- Fixed half of the swivel bearing that carries a steerable drive wheel under a vehicle; also the gear it steers against. 600 a year.
- Datum: steering axis; z = 0 is the top of the turning plate below.
- Vehicle frame: flat face at z 29, eight M10 screws from above on a 238 mm circle, first at 35°. The frame must not touch the teeth.
- Inner ring: 198 mm outside; 36 balls of 12 mm on a 200 mm circle at z 15, four-point contact at 45°. Its two seals run on a 202 mm bore.
- Steering pinion: module 3, 23 teeth, 20°, centre distance 175.5 mm, z 3 to 21. An encoder gear of the same teeth runs at z 8 to 16.
- Limit striker: seats at z 6, on radius 119 at 237.5°, two M5 screws 8 mm either side, along the tangent. Stop pins below rise to z 5.
- Loads: 8 kN axial, 648 N m tilting, 458 N m steering peak. Dust, damp.

The pinion's 23 teeth and the 175.5 mm centres leave 94 teeth for the ring, 288 mm over the tips. They run from z 6 to 26, so 15 mm engages with the pinion. Peak tangential force is 458 / 0.141 = 3.25 kN.

42CrMo4 suits both jobs: tough teeth, and a race that can be induction hardened and ground. The blank is flame cut from plate and milled, then hobbed.

Above the teeth a plain collar, 268 mm across and 3 mm high, meets the frame and holds it clear of them. The collar is smaller than the 274.5 mm tooth root, so the hob runs over it freely.

The race is a pointed arch, which gives each ball four contacts and lets one row take thrust both ways and tilting. The M10 threads go right through, with about 8 mm of steel between them and the race. The striker's two blind M5 threads lie midway between two of them. The underside at z 6 passes 1 mm over the stop pins. These run on the same 119 mm radius as the M10 threads, so the frame's screws must reach no more than 23 mm into the ring: a longer one stands out below and can catch a pin and block the steering.

The model, in CadQuery:

```python
"""Outer ring."""

import math
import cadquery as cq

PITCH = {3: 0.5, 4: 0.7, 5: 0.8, 6: 1, 8: 1.25, 10: 1.5}
TAP_DRILL = {3: 2.5, 4: 3.3, 5: 4.2, 6: 5, 8: 6.8, 10: 8.5}
LEAD_IN = 0.5
EDGE_BREAK = 0.5  # on cut edges that a hand meets
BACKLASH = 0.1  # off each tooth
PRESSURE_ANGLE = 20
RING_MODULE = 3
RING_TEETH = 94
RING_TIP_R = RING_MODULE * (RING_TEETH / 2 + 1)
RING_UNDER, RING_TEETH_TO, RING_TOP, RING_COLLAR_R, TOOTH_EDGE = 6, 26, 29, 134, 2
RING_BOLTS, RING_BOLT_R, RING_BOLT_START = 8, 119, 35  # M10, the face for the vehicle
RACE_R = 100
RACE_Z = 15
RACE_GAP = 1
GROOVE_R, GROOVE_ARC, CONTACT_ANGLE = 6.02, 6.24, 45  # pointed arches: reach at the four contacts, radius of the flanks
OUTER_BORE_R = RACE_R + RACE_GAP
STRIKER_ANGLE = 237.5
STRIKER_SCREW = 8
STRIKER_THREAD = 9


def polar(radius, angle):
    return radius * math.cos(math.radians(angle)), radius * math.sin(math.radians(angle))


def bolt_circle(radius, count, start=0):
    return [polar(radius, start + 360 * k / count) for k in range(count)]


def around(centre, points):
    return [(centre[0] + x, centre[1] + y) for x, y in points]


STRIKER_SCREWS = around(polar(RING_BOLT_R, STRIKER_ANGLE), bolt_circle(STRIKER_SCREW, 2, STRIKER_ANGLE + 90))


def chamfered(points):
    """An outline of (x, y) corners; (x, y, c) is a corner broken by c."""
    out = []
    for k, point in enumerate(points):
        if len(point) == 2:
            out.append(point)
            continue
        for other in (points[k - 1], points[(k + 1) % len(points)]):
            share = point[2] / math.dist(point[:2], other[:2])
            out.append((point[0] + (other[0] - point[0]) * share, point[1] + (other[1] - point[1]) * share))
    return out


def turned(points):
    """A round piece from its half section (radius, height)."""
    return cq.Workplane("XZ").polyline(chamfered(points)).close().revolve(360, (0, 0, 0), (0, 1, 0))


def flank(module, count, radius):
    """Half the angle that an involute tooth spans at this radius."""
    involute = lambda angle: math.tan(angle) - angle
    pressure, pitch_r = math.radians(PRESSURE_ANGLE), module * count / 2
    thick = module * math.pi / 2 - BACKLASH
    return math.degrees(thick / (2 * pitch_r) + involute(pressure) - involute(math.acos(pitch_r * math.cos(pressure) / radius)))


def drill_depth(d, thread):
    return thread + 2 * PITCH[d]


def tapped(d, thread):
    """Cutter for a tapped hole that goes up from the origin."""
    core, depth = TAP_DRILL[d] / 2, drill_depth(d, thread)
    return turned([(0, 0), (d / 2, 0), (d / 2, thread), (core, thread), (core, depth), (0, depth + 0.6 * core)])


def tooth_gaps(module, count, low, height):
    """What the hob takes away, from the height low; a tooth is on +X."""
    root, tip = module * (count / 2 - 1.25), module * (count / 2 + 1.05)
    side = [(r, flank(module, count, r)) for r in (root, 0.55 * root + 0.45 * tip, tip)]
    gaps = cq.Workplane("XY", origin=(0, 0, low)).circle(module * (count / 2 + 2))
    for k in range(count):
        middle = 360 * k / count
        rise, fall = ([polar(r, middle + way * angle) for r, angle in side] for way in (-1, 1))
        gaps = gaps.lineTo(*rise[0]) if k else gaps.moveTo(*rise[0])
        gaps = (
            gaps.threePointArc(rise[1], rise[2])
            .threePointArc(polar(tip, middle), fall[2])
            .threePointArc(fall[1], fall[0])
        )
    return gaps.close().extrude(height)


def race():
    shift = (GROOVE_ARC - GROOVE_R) * math.cos(math.radians(CONTACT_ANGLE))
    point_r = math.sqrt(GROOVE_ARC**2 - shift**2) - shift  # reach at the points of the arches
    points = around((RACE_R, RACE_Z), bolt_circle(point_r, 4))
    contacts = around((RACE_R, RACE_Z), bolt_circle(GROOVE_R, 4, CONTACT_ANGLE))
    groove = cq.Workplane("XZ").moveTo(*points[0])
    for k, contact in enumerate(contacts):
        groove = groove.threePointArc(contact, points[(k + 1) % 4])
    return groove.close().revolve(360, (0, 0, 0), (0, 1, 0))


OUTER_RING = [(OUTER_BORE_R, RING_UNDER, LEAD_IN), (RING_TIP_R, RING_UNDER, EDGE_BREAK), (RING_TIP_R, RING_TEETH_TO, TOOTH_EDGE), (RING_COLLAR_R, RING_TEETH_TO), (RING_COLLAR_R, RING_TOP, LEAD_IN), (OUTER_BORE_R, RING_TOP, LEAD_IN)]
RING_HOLES = bolt_circle(RING_BOLT_R, RING_BOLTS, RING_BOLT_START)

outer = (
    turned(OUTER_RING)
    .cut(race())
    .copyWorkplane(cq.Workplane("XY", origin=(0, 0, RING_TOP)))
    .pushPoints(RING_HOLES)
    .cskHole(10, 10 + 2 * EDGE_BREAK, 90)
)
for x, y in STRIKER_SCREWS:
    outer = outer.cut(tapped(5, STRIKER_THREAD).translate((x, y, RING_UNDER)))
outer = outer.cut(tooth_gaps(RING_MODULE, RING_TEETH, RING_UNDER, RING_TEETH_TO - RING_UNDER))

result = outer
```
